A small quadcopter holds its height by a pressure sensor on its flight board. Gusts from the rotors and light falling on the sensor upset the reading, so it needs a cover that still lets slow pressure changes through.

Datum: the sensor's centre, on the board's top face. The sensor is about 2.5 x 2 mm and 1 mm high. A second board lies parallel, 3.1 mm above the datum, and the cover can be stuck to it before the two boards are brought together. On one side a heat pad begins 2.1 mm from the sensor's centre; keep off it. On the opposite side the upper board ends 1.4 mm from the sensor's centre. There is no load beyond the squeeze between the boards, which mustn't strain the sensor. Indoor use, 200,000 a year.

Open-cell foam does both jobs: air seeps through it, while gusts and light are held back. It is cut from sheet on a steel-rule die.

The room between the sensor and the upper board is 3.1 - 1 = 2.1 mm. A thickness of 2.5 mm is squeezed by 0.4 mm, about a sixth, so the foam closes over the sensor and presses only lightly.

A square of 3.5 mm overlaps the sensor by at least 0.5 mm on every side and stays 0.35 mm from the heat pad. On the side away from the pad it stands out 0.35 mm past the upper board's edge. That does no harm, since the sensor reaches at most 1.25 mm from its centre and so lies wholly under the board. Being square, it can be stuck on any way round. The corners have a 1 mm radius.

The model, in build123d:

```python
"""Barometer foam, not yet squeezed. The origin is the middle of its underside, which hangs 0.6 mm above the brief's datum."""

from build123d import *

FOAM_W, FOAM_T, PAD_CORNER = 3.5, 2.5, 1  # the foam hangs from the upper board and is squeezed over the sensor

with BuildPart() as foam:
    with BuildSketch():
        RectangleRounded(FOAM_W, FOAM_W, PAD_CORNER)
    extrude(amount=FOAM_T)

result = foam.part
```
